Please design the duct of a small underwater thruster. It surrounds the propeller and carries the whole unit on the vehicle. Datum: the propeller axis, with z = 0 at the mouth and negative to the rear; angles run from the mounting side.

- Vehicle bracket: flat face 51 mm from the axis. M3 holes on a diamond, 19 across by 16 along, centred at z = −27, and on a rectangle, 16 by 30, centred at z = −22.
- Propeller: 77 mm diameter, tips between z = −17 and −23.
- Motor arms at 60, 180 and 300°: feet 9 wide, reaching from z = 0 to −12, outer face at radius 45.3. Each takes a 3 mm countersunk screw, head 5.5, radially at z = −7.
- Front guard: rim of radius 45 to 47 resting at z = 0.
- Tail: closes the rear, from a 78 mm throat at z = −32 to a 90.8 mm socket at z = −43. Two ears on its rim clock it under the mounting side: 27.2 across the pair, their flat outer faces 45.5 from the axis, from z = −39 to −43.

Loads are 74 N forward, 61 N back and 0.9 N m. It works in sea water to 300 m. We need 4,000 a year.

The duct must guide water closely past the blades and take 74 N from three feet to a pad. I mould it in PC-ABS, which sea water doesn't corrode.

The foil would be too thick if solid, so a core from behind leaves a skin of 1.6 to 3.4 mm and an inner wall of about 2.1 mm. Three 1.5 mm vents at the mouth let water into the hollow, so depth can't crush it. The throat's radius is 39 to 39.2 mm, which clears the blades by 0.5 to 0.7 mm.

Each foot gets a walled recess with 0.2 mm of play in width. A raised flat outside it leaves 2 mm of plastic below the screw's countersink.

The pad is 5.4 mm thick. Its eight holes, 4.6 mm wide, take heat-set M3 inserts, because threads cut in the plastic would wear with refitting. Pockets 3.5 mm deep thin the pad between the bosses. A slide forms this side.

CAD program (FreeCAD, mm):

```python
"""Duct."""

import math
import FreeCAD as App
import Part
from FreeCAD import Vector

DRAFT, ROUND_DRAFT = 0.6, 1  # degrees along a mould's pull: in general, and in the pad's pockets
SLOPE = math.tan(math.radians(DRAFT))
WALL = 2.2
LEAD = 0.3
SLIP = 0.1
M3_CLEAR = 3.4
TAPPING_CLEAR = 3.2
SINK_D = 6.2
INSERT_D = 4.6
INSERT_HOLE = 4.2
DUCT_R, DUCT_L, EXIT_R = 48.5, 43, 47
MOUTH_R, LIP, EXIT_EDGE = 45, 1.5, 0.6
THROAT_R, THROAT_FRONT_Z, THROAT_REAR_Z = 39, -13, -32
SKIN_R = 45.4  # the foil is cored from behind and closed by the tail
CORE_TIP_Z, CORE_TIP_W, CORE_KNEE_Z = -4.5, 1.6, -10
VENT_D, VENT_R = 1.5, 44.2  # from the tip of the core to the mouth, between the arms
RECESS_R = 43.2  # middle of the walls round the arm ends
ARMS, ARM_ANGLE = 3, 60  # from the pad
SEAT_R, SEAT_W, SEAT_L, SEAT_RAMP = 48.8, 10.4, 12.5, 3.5
SCREW_Z = -7
FOOT_R, FOOT_W, FOOT_L = 45.3, 9, 12  # arm ends, in recesses of the duct
FOOT_PLAY = 0.2
PAD_R, PAD_W, PAD_FRONT_Z, PAD_REAR_Z = 51, 31.5, -2.5, -42.7
PAD_CORNER, PAD_EDGE, PAD_DRAFT, PAD_BLEND = 1, 0.5, 2, 0.5
PAD_CORE_R, PAD_CORE_W = 45.6, 27.4  # the core runs on under the pad, where the tail's ears clock it
DIAMOND_Z, DIAMOND_W, DIAMOND_L = -27, 19, 16
OBLONG_Z, OBLONG_W, OBLONG_L = -22, 16, 30
DIAMOND = [(side * DIAMOND_W / 2, DIAMOND_Z) for side in (-1, 1)] + [(0, DIAMOND_Z + end * DIAMOND_L / 2) for end in (1, -1)]
PAD_HOLES = DIAMOND + [(side * OBLONG_W / 2, OBLONG_Z + end * OBLONG_L / 2) for side in (-1, 1) for end in (-1, 1)]
PAD_HOLE_L = 6  # the holes run on into the core, so that the vehicle's screws don't bottom
POCKET_Z, POCKET_W, POCKET_L, POCKET_DEPTH = -20.5, 23, 19, 3.5
POCKET_RIB, POCKET_CORNER, PAD_BOSS_D = 1.6, 0.6, 8.4
FLARE_R = 44.4
VANES = 3

AXIS = Vector(0, 0, 1)
LEFT, RIGHT, DOWN, UP = Vector(0, -1, 0), Vector(0, 1, 0), Vector(0, 0, -1), Vector(0, 0, 1)  # on the pad


def around(shape, count, angle=0):
    """Copies of a shape, evenly spaced about z."""
    return [shape.rotated(Vector(), AXIS, angle + i * 360 / count) for i in range(count)]


def arc(centre, start, end):
    """The shorter arc about a centre."""
    middle = (start - centre + end - centre).normalize() * (start - centre).Length
    return Part.Arc(start, centre + middle, end).toShape()


def rectangle(z, x_min, x_max, width):
    """A level rectangle, centred on the x axis."""
    corners = [Vector(x_min, -width / 2, z), Vector(x_max, -width / 2, z), Vector(x_max, width / 2, z), Vector(x_min, width / 2, z)]
    return Part.makePolygon(corners + corners[:1])


def rounded(x, radius, corners):
    """A closed outline across x. Each corner has its centre, the directions from there to the edges
    before and after it, and the centre of the edge after it if that is an arc."""
    edges = []
    for corner, following in zip(corners, corners[1:] + corners[:1]):
        centre, before, after, boss = corner
        end = centre + after * radius
        start = following[0] + following[1] * radius
        edges.append(arc(centre, centre + before * radius, end))
        edges.append(Part.LineSegment(end, start).toShape() if boss is None else arc(boss, end, start))
    return Part.Wire(edges).translated(Vector(x, 0, 0))


def turned(*points):
    """A body of revolution about z from (radius, z) corners."""
    corners = [Vector(r, 0, z) for r, z in points]
    return Part.Face(Part.makePolygon(corners + corners[:1])).revolve(Vector(), AXIS, 360)


def foil():
    """Foil section, cored from behind."""
    throat_front = Vector(THROAT_R + (THROAT_FRONT_Z - THROAT_REAR_Z) * SLOPE, 0, THROAT_FRONT_Z)
    core_r = SKIN_R - (CORE_TIP_Z + DUCT_L) * SLOPE
    mouth = Vector(MOUTH_R, 0, 0)
    lip_front, lip_rear = Vector(DUCT_R - LIP, 0, 0), Vector(DUCT_R, 0, -LIP)
    exit_front, exit_rear = Vector(EXIT_R, 0, EXIT_EDGE - DUCT_L), Vector(EXIT_R - EXIT_EDGE, 0, -DUCT_L)
    core = [
        exit_rear,
        Vector(SKIN_R, 0, -DUCT_L),
        Vector(core_r, 0, CORE_TIP_Z),
        Vector(core_r - CORE_TIP_W, 0, CORE_TIP_Z),
        Vector(throat_front.x + WALL, 0, CORE_KNEE_Z),
        Vector(THROAT_R + WALL - SLIP, 0, THROAT_REAR_Z),
        Vector(THROAT_R, 0, THROAT_REAR_Z),
        throat_front,
    ]
    # The mouth's arc is tangent to the throat
    chord, across = mouth - throat_front, Vector(1, 0, -SLOPE)
    mouth_centre = throat_front + across * (chord.dot(chord) / (2 * chord.dot(across)))
    edges = [
        Part.LineSegment(mouth, lip_front).toShape(),
        arc(Vector(DUCT_R - LIP, 0, -LIP), lip_front, lip_rear),
        Part.LineSegment(lip_rear, exit_front).toShape(),
        arc(Vector(EXIT_R - EXIT_EDGE, 0, EXIT_EDGE - DUCT_L), exit_front, exit_rear),
    ]
    edges += Part.makePolygon(core).Edges
    edges.append(arc(mouth_centre, throat_front, mouth))
    return Part.Face(Part.Wire(edges)).revolve(Vector(), AXIS, 360)


def recess_walls():
    """Walls round the three recesses."""
    rear_z, length = -FOOT_L - WALL, FOOT_L + WALL + CORE_TIP_Z + LEAD
    half, width = SKIN_R - RECESS_R + WALL / 2, FOOT_W + 2 * WALL
    spread = length * SLOPE
    wall = Part.makeLoft([
        rectangle(rear_z, RECESS_R - half, RECESS_R + half, width),
        rectangle(rear_z + length, RECESS_R - half - spread, RECESS_R + half + spread, width + 2 * spread),
    ], True, True)
    limits = turned((THROAT_R + 1, THROAT_REAR_Z), (SKIN_R + 1, THROAT_REAR_Z), (SKIN_R + 1, -LIP), (MOUTH_R, -LIP), (THROAT_R + 1, CORE_KNEE_Z))
    return [place.common(limits) for place in around(wall, ARMS, ARM_ANGLE)]


def screw_seat():
    """A screw seat on +x, with a ramp at its rear."""
    rear_z = -SEAT_L - SEAT_RAMP
    side = [
        Vector(EXIT_R - 1, -SEAT_W, -LIP),
        Vector(SEAT_R, -SEAT_W, -LIP),
        Vector(SEAT_R - (SEAT_L - LIP) * SLOPE, -SEAT_W, -SEAT_L),
        Vector(EXIT_R, -SEAT_W, rear_z),
        Vector(EXIT_R - 1, -SEAT_W, rear_z),
    ]
    front, rear = SEAT_W / 2, SEAT_W / 2 + (rear_z - 1) * SLOPE
    x = EXIT_R - 2
    top = [Vector(x, -front, 0), Vector(x, front, 0), Vector(x, rear, rear_z - 1), Vector(x, -rear, rear_z - 1)]
    body = Part.Face(Part.makePolygon(side + side[:1])).extrude(Vector(0, 2 * SEAT_W, 0))
    return body.common(Part.Face(Part.makePolygon(top + top[:1])).extrude(Vector(5, 0, 0)))


def foot(play):
    """The recess on +x for an arm's end block, as deep as the duct's throat."""
    sections = []
    for z in (-FOOT_L, 0):
        less = -z * SLOPE
        sections.append(rectangle(z, THROAT_R - WALL, FOOT_R + play / 2 - less, FOOT_W + play - 2 * less))
    return Part.makeLoft(sections, True, True)


def duct_vents():
    vent = Part.makeCone(VENT_D / 2, VENT_D / 2 - CORE_TIP_Z * SLOPE, -CORE_TIP_Z, Vector(VENT_R, 0, CORE_TIP_Z))
    return around(vent, VANES)


def mounting_pad():
    y = PAD_W / 2 - PAD_CORNER
    front, rear = PAD_FRONT_Z - PAD_CORNER, PAD_REAR_Z + PAD_CORNER
    corners = [
        (Vector(0, -y, rear), LEFT, DOWN, None),
        (Vector(0, y, rear), DOWN, RIGHT, None),
        (Vector(0, y, front), RIGHT, UP, None),
        (Vector(0, -y, front), UP, LEFT, None),
    ]
    spread = (PAD_R - THROAT_R) * math.tan(math.radians(PAD_DRAFT))
    pad = Part.makeLoft([rounded(PAD_R, PAD_CORNER, corners), rounded(THROAT_R, PAD_CORNER + spread, corners)], True, True)
    pad = pad.makeFillet(PAD_EDGE, [edge for edge in pad.Edges if edge.CenterOfMass.x > PAD_R - 0.01])
    return pad.cut(Part.makeCylinder(SKIN_R + 2 * LEAD, 3 * DUCT_L, Vector(0, 0, -1.5 * DUCT_L)))


def pad_core(length):
    """The flat roof of the duct's core under the pad, from the exit forward."""
    less = length * SLOPE
    inner = PAD_CORE_R - WALL - 1
    core = Part.makeLoft([
        rectangle(-DUCT_L, inner, PAD_CORE_R, PAD_CORE_W),
        rectangle(length - DUCT_L, inner + less, PAD_CORE_R - less, PAD_CORE_W - 2 * less),
    ], True, True)
    return core.cut(Part.makeCylinder(FLARE_R + LEAD, 3 * DUCT_L, Vector(0, 0, -1.5 * DUCT_L)))


def pad_pockets():
    """The pad's two pockets, clear of the rib and of the bosses round the screws."""
    inner, outer = POCKET_RIB / 2 + POCKET_CORNER, POCKET_W / 2 - POCKET_CORNER
    rear, front = POCKET_Z - POCKET_L / 2 + POCKET_CORNER, POCKET_Z + POCKET_L / 2 - POCKET_CORNER
    side_boss, mid_boss = Vector(0, *DIAMOND[1]), Vector(0, *DIAMOND[2])
    reach = PAD_BOSS_D / 2 + POCKET_CORNER
    side_rear = Vector(0, side_boss.y - math.sqrt(reach**2 - (rear - side_boss.z)**2), rear)
    side_front = Vector(0, outer, side_boss.z + math.sqrt(reach**2 - (outer - side_boss.y)**2))
    rise = math.sqrt(reach**2 - (inner - mid_boss.y)**2)
    mid_front, mid_rear = Vector(0, inner, mid_boss.z + rise), Vector(0, inner, mid_boss.z - rise)
    corners = [
        (Vector(0, inner, rear), LEFT, DOWN, None),
        (side_rear, DOWN, (side_boss - side_rear).normalize(), side_boss),
        (side_front, (side_boss - side_front).normalize(), RIGHT, None),
        (Vector(0, outer, front), RIGHT, UP, None),
        (Vector(0, inner, front), UP, LEFT, None),
        (mid_front, LEFT, (mid_boss - mid_front).normalize(), mid_boss),
        (mid_rear, (mid_boss - mid_rear).normalize(), LEFT, None),
    ]
    less = POCKET_DEPTH * math.tan(math.radians(ROUND_DRAFT))
    pocket = Part.makeLoft([
        rounded(PAD_R, POCKET_CORNER, corners),
        rounded(PAD_R - POCKET_DEPTH, POCKET_CORNER - less, corners),
    ], True, True)
    return [pocket, pocket.mirror(Vector(), Vector(0, 1, 0))]


def pad_holes(diameter, depth):
    return [Part.makeCylinder(diameter / 2, depth, Vector(PAD_R, y, z), Vector(-1, 0, 0)) for y, z in PAD_HOLES]


def duct_moulding():
    duct = foil().fuse(recess_walls()).removeSplitter()
    # Screw seats
    duct = duct.fuse(around(screw_seat(), ARMS, ARM_ANGLE)).removeSplitter()
    duct = duct.cut(around(foot(FOOT_PLAY), ARMS, ARM_ANGLE))
    # Mounting pad
    duct = duct.fuse(mounting_pad()).removeSplitter()
    skin = max(duct.Faces, key=lambda face: face.Area)
    duct = duct.makeFillet(PAD_BLEND, [edge for edge in skin.Edges if edge.CenterOfMass.x > RECESS_R and not isinstance(edge.Curve, (Part.Circle, Part.Line))])
    duct = duct.cut(pad_core(DUCT_L + CORE_TIP_Z)).removeSplitter()
    duct = duct.cut(duct_vents())
    duct = duct.cut(pad_pockets())
    duct = duct.cut(pad_holes(INSERT_D, INSERT_HOLE))
    return duct.cut(pad_holes(M3_CLEAR, PAD_HOLE_L))


# Countersunk screw holes
screw_start, inward = Vector(SEAT_R, 0, SCREW_Z), Vector(-1, 0, 0)
screw_hole = Part.makeCylinder(TAPPING_CLEAR / 2, SEAT_R - RECESS_R, screw_start, inward)
screw_hole = screw_hole.fuse(Part.makeCone(SINK_D / 2, 0, SINK_D / 2, screw_start, inward)).removeSplitter()

result = duct_moulding().cut(around(screw_hole, ARMS, ARM_ANGLE))
Part.show(result)
```
